Inside a robot's spring balancer, a hollow rod slides over a fixed guide that hangs from the can's top wall. Depths are in mm below that wall's outer face.

- Top wall: 20 thick, with a 56.2 hole for the guide's upper end; this joint is never undone.
- The rod's bore is 64. Its own bush, bore 56.7 and 40 long, runs on the guide; its middle travels from 44 to 308 deep.
- A second bush, fixed on the guide's lower end, runs in the rod: bore 54, length 50.
- At full stroke the centres of the two bushes must still be at least 250 apart.
- Side force: 0.4 kN on each bush, from the balancer's own weight when it lies level. The bending moment is 120 N m.
- Greased; 800 a year.

The sliding surface is long and lightly loaded, so I want a tube that needs no machining along its length. Drawn precision tube in S355, 56 mm outside and 46 inside, gives that and welds well to the top wall. The travelling bush has 0.7 mm of play to accept it as drawn.

At 120 N m the tube sees about 13 MPa.

Length decides how well the rod is guided. At 630 mm the lower bush has its centre 605 mm deep. The bushes are then 561 mm apart with the rod in, and still 297 mm with it fully out.

Only the ends are turned. The last 50 mm come down to 54.09 mm, which presses into the 54 mm bush with 0.09 of interference. The step above it, about 1 mm high, stops the bush, so that it cannot creep up the tube.

The top 22 mm are turned to 55.9 mm. Drawn tube may be 0.35 mm over size, and at 56.35 mm it is 0.15 mm too large for the top wall's 56.2 mm hole; the turned end enters with 0.3 mm to spare. The travelling bush never reaches it, as its upper edge stops 24 mm deep. A tube that comes thinner than 55.9 mm needs no cut here: at 0.35 mm under size it has 0.55 mm of room in the hole, which the weld bridges.

The model, in build123d:

```python
"""Guide tube. Its lower end lies on z = 0; its upper end, level with the top wall's outer face, on z = 630."""

import functools
import math
from typing import NamedTuple
from build123d import *

DRAFT = 2
LEAD = 1
RUN_OUT = 0.3
PITCH = {3: 0.5, 4: 0.7, 5: 0.8, 6: 1, 8: 1.25, 10: 1.5, 12: 1.75, 16: 2, 20: 2.5, 24: 3, 13.157: 1.337, 20.955: 1.814}
POINT = math.tan(math.radians(31)) / 2  # length of a drill's point, in diameters
LEFT = Vector(0, 1, 0)
AHEAD = Vector(1, 0, 0)


def polar(r, angle):
    return r * math.cos(math.radians(angle)), r * math.sin(math.radians(angle))


def belt(circles, less=0):
    """The face inside a line that runs anticlockwise round circles (x, y, r); a negative r is a hollow."""
    spans = []
    for (x0, y0, r0), (x1, y1, r1) in zip(circles, circles[1:] + circles[:1]):
        if len(circles) == 1:
            return Face(Wire.make_circle(r0 - less, Plane((x0, y0, 0))))
        out = Vector(*polar(1, math.degrees(math.atan2(y1 - y0, x1 - x0) - math.acos((r0 - r1) / math.hypot(x1 - x0, y1 - y0)))))
        spans.append((Vector(x0, y0) + out * (r0 - less), Vector(x1, y1) + out * (r1 - less)))
    edges = []
    for (a, b), (c, _) in zip(spans, spans[1:] + spans[:1]):
        edges += [Edge.make_line(a, b), Edge.make_tangent_arc(b, b - a, c)]
    return Face(Wire(edges))


def oblong(x0, x1, y0, y1, r):
    return [(x0 + r, y0 + r, r), (x1 - r, y0 + r, r), (x1 - r, y1 - r, r), (x0 + r, y1 - r, r)]


def drawn(circles, height, edge, foot, draft, less):
    with BuildPart() as plate:
        extrude(belt(circles, less), height, taper=draft)
        if edge:
            fillet(plate.edges().group_by(Axis.Z)[-1], edge)
        if foot:
            fillet(plate.edges().group_by(Axis.Z)[0], foot)
    return plate.part.solid()


def deck(circles, z0, z1, edge=0, foot=0, draft=DRAFT, less=0):
    """A plan outline drawn with draft from z0 to z1, its edges rounded by foot and by edge."""
    solid = drawn(circles, abs(z1 - z0), edge, foot, draft, less)
    return (solid if z1 > z0 else solid.mirror(Plane.XY)).translate((0, 0, z0))


def spun(*corners):
    """A section of corners (r, z) or (r, z, fillet), revolved about z."""
    with BuildPart() as body:
        with BuildSketch(Plane.XZ) as section:
            Polygon(*[c[:2] for c in corners], align=None)
            for r, z, radius in (c for c in corners if len(c) == 3):
                fillet(section.vertices().sort_by_distance((r, z, 0))[0], radius)
        revolve(axis=Axis.Z)
    return body.part.solid()


class Cut(NamedTuple):
    """A machined feature: its mouth lies at `at`, and the tool comes from `way`."""
    kind: str
    at: Vector
    way: Vector
    d: float
    depth: float
    void: float = 0  # diameter that the blank leaves open; of a spigot, groove or countersink, the outer diameter
    size: tuple = ()  # of a flat: along x or y, and across
    outline: tuple = ()  # of a plate or its window: a belt, as the tool sees it
    ground: bool = False


def mouth(cut):
    return Plane(cut.at, x_dir=LEFT if abs(cut.way.X) > 0.99 else AHEAD - cut.way * cut.way.X, z_dir=cut.way)


def tap_drill(cut):
    return round(cut.d - PITCH[cut.d], 1), cut.depth + 3 * PITCH[cut.d]


@functools.cache
def cutter(kind, d, depth, void, size, outline):
    """What one cut takes away, below z = 0."""
    if size:
        return deck(oblong(-size[0] / 2, size[0] / 2, -size[1] / 2, size[1] / 2, d / 2), 0, -depth, draft=0)
    r, deep = d / 2, depth + RUN_OUT
    if outline and kind == "lip":
        return deck(outline, 0, -deep, draft=45, less=-depth)
    if outline:
        return deck(outline, 0, -deep, draft=0, less=-1).cut(deck(outline, -deep, 0, draft=45, less=-RUN_OUT))
    if kind in ("rim", "lip"):
        tip, wide = r + (RUN_OUT if kind == "rim" else -RUN_OUT), deep + RUN_OUT
        return spun((tip - wide, RUN_OUT), (tip, -deep), (tip + wide, RUN_OUT)).rotate(Axis.Z, 45)
    if kind in ("face", "back"):
        return spun((0, 0), (0, -depth), (r, -depth), (r, 0))
    if kind in ("spigot", "groove"):
        return spun((r, 0), (r, -depth), (void / 2, -depth), (void / 2, 0))
    if kind == "bore":
        return spun((0, 0), (0, -depth), (r, -depth), (r, -LEAD), (r + LEAD, 0))
    entry = [(r, r - void / 2), (void / 2 + 1, 1)] if void else [(r, 1)]
    if kind == "hole":
        return spun((0, 1), (0, -depth - POINT * d), (r, -depth), *entry)
    core, deep = tap_drill(Cut(kind, None, None, d, depth))
    return spun((0, 1), (0, -deep - POINT * core), (core / 2, -deep), (core / 2, -depth), (r, -depth), *entry)


def machine(cuts):
    """Takes the cuts out of the part that is being built."""
    for kinds in (("face", "flat", "back"), ("bore", "spigot"), ("hole", "tap", "groove"), ("rim", "lip")):
        if tools := [mouth(c) * cutter(c.kind, c.d, c.depth, c.void, c.size, c.outline) for c in cuts if c.kind in kinds]:
            add(tools, mode=Mode.SUBTRACT)


class Turned(NamedTuple):
    """Steps (diameter, length) or (diameter, length, thread pitch), from z = 0 upward."""
    outside: list
    inside: list = ()
    cuts: list = ()
    edge: float = 0.8
    groove: tuple = ()  # for a snap ring in the lower bore: diameter, z and width
    flare: float = 0  # the bore widens by this angle from a short land in its middle to both ends


def steps_line(steps, sense, edge):
    """The line (r, z) of a row of steps, with a chamfer at both ends and on each step higher than 1.5 edges; sense is 1 outside and -1 inside."""
    line, z = [], 0
    for k, (d, length, *_) in enumerate(steps):
        for near, at, way in ((k - 1, z, 1), (k + 1, z + length, -1)):
            proud = not 0 <= near < len(steps) or sense * (d - steps[near][0]) > 3 * edge
            line += [(d / 2 - sense * edge, at), (d / 2, at + way * edge)][::way] if proud else [(d / 2, at)]
        z += length
    return [p for p, q in zip(line, line[1:] + [None]) if p != q]


def length_of(piece):
    return sum(step[1] for step in piece.outside)


def bore_line(piece, land=2):
    if not piece.flare:
        return steps_line(piece.inside, -1, piece.edge)
    (d, length), edge = piece.inside[0], piece.edge
    lip = d / 2 + ((length - land) / 2 - edge) * math.tan(math.radians(piece.flare))
    half = [(lip + edge, 0), (lip, edge), (d / 2, (length - land) / 2)]
    return half + [(r, length - z) for r, z in reversed(half)]


TURNED_TIGHT = 0.09
GUIDE_D = 56
GUIDE_L = 630
GUIDE_TOP = (GUIDE_D - 0.1, 22)  # turned to enter the top wall, as drawn tube may be 0.35 over size
GUIDE_TUBE = Turned([(GUIDE_D - 2 + TURNED_TIGHT, 50), (GUIDE_D, GUIDE_L - 50 - GUIDE_TOP[1]), GUIDE_TOP], [(46, GUIDE_L)])
piece = GUIDE_TUBE

inside = bore_line(piece) or [(0, 0), (0, length_of(piece))]
with BuildPart() as body:
    with BuildSketch(Plane.XZ):
        Polygon(*steps_line(piece.outside, 1, piece.edge), *reversed(inside), align=None)
        if piece.groove:
            with Locations((0, piece.groove[1])):
                Rectangle(piece.groove[0] / 2, piece.groove[2], align=Align.MIN, mode=Mode.SUBTRACT)
    revolve(axis=Axis.Z)
    machine(piece.cuts)

result = body.part
```
